A robot's waist motor stands beside its hollow reducer and drives the reducer's input through a module 2.5 pinion with 28 teeth, 165 mm from the axis; the wheel on that axis is wanted, 300 a year. From the input's end face, which has a 104 mm pilot 4 high and six M6 threads on a 120 circle, the wheel has its teeth between 0 and 25 and runs in a 100 × 125 × 13 ball bearing that begins at 30, round a fixed cable sleeve 90 across. The motor peaks at 63 N m and 3,000 rpm, often reverses, and the chamber is greased.

Centres of 165 and 28 teeth call for 104 teeth, 265 over the tips. The peak tooth force is 63/0.035 = 1.8 kN, which over a 25 mm face gives only about 65 MPa at the root. Wear under constant reversing matters more, so the teeth are hobbed in 16MnCr5 and case-hardened.

The wheel is screwed to the input by six sunk M6 and centred on its pilot. On the other side a neck carries the ball bearing on a ground 100 mm journal, against a 106 shoulder that keeps the ring 5 clear of the teeth. Pilot and journal are ground after hardening, because together they set the mesh.

The bore is 92, which leaves 1 mm round the fixed sleeve. Six 44 mm holes between screws and rim take out weight that the motor would have to speed up at each start. About 12 mm of rim stays under the teeth.

CAD program (FreeCAD, mm):

```python
"""Centre gear. The input's end face lies at z = 330, and the bearing's side is up."""

import math
import FreeCAD as App
import Part
from FreeCAD import Vector

LEAD_IN = 0.5
SNUG = 0.02
CLEAR = {3: 3.4, 4: 4.5, 5: 5.5, 6: 6.6, 8: 9, 10: 11, 12: 13.5, 16: 17.5, 20: 22, 24: 25}
HEAD_ROOM = {5: 10, 6: 11, 8: 15, 10: 18, 12: 20, 16: 26}


def polar(radius, angle, z=0):
    return Vector(radius * math.cos(math.radians(angle)), radius * math.sin(math.radians(angle)), z)


def circle(diameter, count, start=0):
    return [polar(diameter / 2, start + 360 * k / count) for k in range(count)]


GEAR_MODULE = 2.5
GEAR_TEETH = 104
GEAR_FROM, GEAR_TO, GEAR_ROOM, GEAR_PILOT, BACKLASH = 330, 355, 360, 104, 0.1
GEAR_HOLES, GEAR_WINDOWS = circle(120, 6), circle(186, 6, 30)
GEAR_BEARING = (100, 125, 13)  # 61820-2RS
SLEEVE_SEAL = (90, 110, 12)  # shaft, od, width: ISO 6194


def turned(*outline):
    """A solid of revolution about Z from (radius, z) corners."""
    points = [Vector(r, 0, z) for r, z in outline]
    face = Part.Face(Part.makePolygon(points + points[:1]))
    return face.revolve(Vector(0, 0, 0), Vector(0, 0, 1), 360)


def bored(points, d, z0, z1):
    """Cylinders from z0 to z1 at the points."""
    return [Part.makeCylinder(d / 2, z1 - z0, p + Vector(0, 0, z0)) for p in points]


def journal(bore):
    return (bore + SNUG) / 2


def screw_cuts(points, screw, sink, z0, z1):
    """Clearance holes with counterbores for cap screws."""
    return bored(points, HEAD_ROOM[screw], z1 - sink, z1 + 0.5) + bored(points, CLEAR[screw], z0 - 1, z1 - sink + 0.5)


def tip_radius(teeth):
    return GEAR_MODULE * (teeth / 2 + 1)


def toothed(teeth, z):
    """An involute spur gear's outline, 20 degrees, with a tooth on X."""
    pitch, angle = GEAR_MODULE * teeth / 2, math.radians(20)
    base, root, tip = pitch * math.cos(angle), pitch - 1.25 * GEAR_MODULE, tip_radius(teeth)

    def involute(r):
        a = math.acos(min(base / r, 1))
        return math.tan(a) - a

    def half(r):
        return math.degrees((math.pi * GEAR_MODULE / 2 - BACKLASH) / 2 / pitch + involute(pitch) - involute(r))

    edges = []
    for k in range(teeth):
        middle, step = 360 * k / teeth, 360 / teeth
        rise, fall = [[polar(r, middle + way * half(r), z) for r in (root, pitch, tip)] for way in (-1, 1)]
        edges += [
            Part.Arc(*rise).toShape(),
            Part.Arc(rise[2], polar(tip, middle, z), fall[2]).toShape(),
            Part.Arc(*reversed(fall)).toShape(),
            Part.LineSegment(fall[0], polar(root, middle + step - half(root), z)).toShape(),
        ]
    return Part.Face(Part.Wire(edges))


bore, pilot, hub = SLEEVE_SEAL[0] / 2 + 1, GEAR_PILOT / 2, journal(GEAR_BEARING[0])
top = GEAR_ROOM + GEAR_BEARING[2] - 1

GEAR_SINK = 7

# Toothed disc with the bearing's journal on top
gear = toothed(GEAR_TEETH, GEAR_FROM).extrude(Vector(0, 0, GEAR_TO - GEAR_FROM))
gear = gear.fuse(turned((0, GEAR_FROM + 5), (hub + 3, GEAR_FROM + 5), (hub + 3, GEAR_ROOM), (hub, GEAR_ROOM),
                        (hub, top - 1), (hub - 1, top), (0, top)))

# Pilot with its lead-in, and the bore through the hub
centre = turned((0, GEAR_FROM - LEAD_IN), (pilot + 2 * LEAD_IN, GEAR_FROM - LEAD_IN), (pilot, GEAR_FROM + LEAD_IN),
                (pilot, GEAR_FROM + 5), (bore, GEAR_FROM + 5), (bore, top + 1), (0, top + 1))

hub_screws = screw_cuts(GEAR_HOLES, 6, GEAR_SINK, GEAR_FROM, GEAR_TO)
lightening_holes = bored(GEAR_WINDOWS, 44, GEAR_FROM - 1, GEAR_TO + 0.5)

for room in [centre] + hub_screws + lightening_holes:
    gear = gear.cut(room)

result = gear.removeSplitter()
Part.show(result)
```
